This is the moving jaw of a screw clamp that holds a steel jar while it is shaken at 30 Hz. One per machine, 400 a year.

Datum: the screw axis and the inner face of the clamp's leg, against which the jaw rests when open. The fixed jaw's face is 70 mm away. The jar, laid in from above, is 63 long, with end spigots of 29.5 × 4 and 0.6 chamfers; your jaw must carry its end from below.

A rotating nut, M8 × 0.75 left-hand, sits in the leg from 2.6 to 11.5 mm beyond the datum face, behind an 8.5 bore. It must drive the jaw 12 mm inward and stop it there; a 9 mm washer on an M4 screw can meet the nut's outer end. The jaw must not turn. The clamp's flat back lies 32 mm behind the axis, or 32.5 mm within 9 mm of the leg, and meets the leg in a 2 mm fillet. A strong hand produces 1,750 N. Wiped with ethanol.

Jaw, cradle and spindle in one piece leave no joint to work loose, but cutting them from solid would waste most of the bar. I cast the piece in 17-4PH, then machine and age it.

The jaw is 6 mm thick, which leaves a 64 mm opening for the 63 mm jar. A half-round ledge of 30 mm bore stands out 2.5 mm. Even with the jar pushed fully to the other side, the spigot still reaches 1.5 mm over it, chamfer included. The tail reaches back 31.7 mm, so the clamp's flat back stops rotation after 0.3 mm of play, or 0.8 mm near the leg. Its rear corner is chamfered 2 mm to clear the fillet. The tail's end edge on the jar's side can't stay square, for that would miss the 12 mm of travel: near the leg the jaw can turn until a tail corner touches at 32.5 mm, and 3 mm inward a square corner would catch on the 0.5 mm step to the 32 mm back. So that edge has a chamfer of 1 mm at 45°, which even then starts at 31.5 mm, 0.5 mm clear of the step, and rides up over it.

The spindle is 23.5 mm long: 11.5 to the nut's end plus 12 of travel. An M4 thread in its tip takes the stop screw. A 6.8 mm neck relieves the thread at the root, where 1,750 N gives 48 MPa.

CAD program (CadQuery, mm):

```python
"""Right pressure plate."""

from math import sqrt
import cadquery as cq

PITCH = {3: 0.5, 4: 0.7, 5: 0.8, 6: 1, 8: 1.25, 10: 1.5}
YOKE_H = 38
BACK_Y = 32
YOKE_FILLET = 2
CRADLE_D, CRADLE_RISE = 30, 2
PLATE_T, PLATE_LEDGE, PLATE_PLAY = 6, 2.5, 0.3
PLATE_LEAD = 1  # lifts the tail over the 0.5 step in the yoke's back
SPINDLE_D = 8
SPINDLE_L = 23.5
NECK_D = 6.8
NECK_L = 3.5
NECK_RAMP = 1.6
STOP_TAP = 8.5


def turned(*outline):
    """A body of revolution about z, from its (radius, z) corners."""
    return cq.Workplane("XZ").polyline(outline).close().revolve(360, (0, 0), (0, 1))


def tapped(d, depth):
    """A hole from the origin along -z: d for depth, and below the thread 3 pitches of core drill; it ends in the drill's point."""
    core, end = d - PITCH[d], depth + 3 * PITCH[d]
    return turned(
        (0, 0), (d / 2, 0), (d / 2, -depth),
        (core / 2, -depth), (core / 2, -end), (0, -end - 0.3 * core),
    )


def jaw(x, thick, back):
    """A round-nosed jaw from x outward that reaches back along y."""
    r = YOKE_H / 2
    return (
        cq.Workplane("YZ", origin=(x, 0, 0))
        .moveTo(0, -r)
        .lineTo(back, -r)
        .lineTo(back, r)
        .lineTo(0, r)
        .threePointArc((-r, 0), (0, -r))
        .close()
        .extrude(thick)
    )


def cradle(x, thick):
    """The half ring in which a jar's end lies."""
    r_out, r_in = YOKE_H / 2, CRADLE_D / 2
    tip = sqrt(r_out**2 - CRADLE_RISE**2)
    return (
        cq.Workplane("YZ", origin=(x, 0, 0))
        .moveTo(r_in, CRADLE_RISE)
        .lineTo(tip, CRADLE_RISE)
        .threePointArc((0, -r_out), (-tip, CRADLE_RISE))
        .lineTo(-r_in, CRADLE_RISE)
        .lineTo(-r_in, 0)
        .threePointArc((0, -r_in), (r_in, 0))
        .close()
        .extrude(thick)
    )


def plate_casting():
    """The moving jaw, its back on x = 0. Its tail slides on the yoke's back and keeps it from turning."""
    r = CRADLE_D / 2 + 0.5
    inner_foot = cq.selectors.BoxSelector(
        (-PLATE_T - 0.1, -r, -r), (-PLATE_T + 0.1, r, CRADLE_RISE + 0.5), boundingbox=True
    )
    return (
        jaw(-PLATE_T, PLATE_T, BACK_Y - PLATE_PLAY)
        .faces(">X").edges(">Y").chamfer(YOKE_FILLET)
        .faces("<X").edges(">Y").chamfer(PLATE_LEAD)
        .union(cradle(-PLATE_T - PLATE_LEDGE, PLATE_LEDGE))
        .edges(inner_foot).fillet(0.6)
    )


SPINDLE = [(NECK_D / 2, 0), (NECK_D / 2, NECK_L - NECK_RAMP), (SPINDLE_D / 2, NECK_L), (SPINDLE_D / 2, SPINDLE_L - 0.8), (SPINDLE_D / 2 - 0.8, SPINDLE_L)]

spindle = (
    turned((0, 0), *SPINDLE, (0, SPINDLE_L))
    .cut(tapped(4, STOP_TAP).translate((0, 0, SPINDLE_L)))
    .rotate((0, 0, 0), (0, 1, 0), 90)
)

result = plate_casting().union(spindle)
```
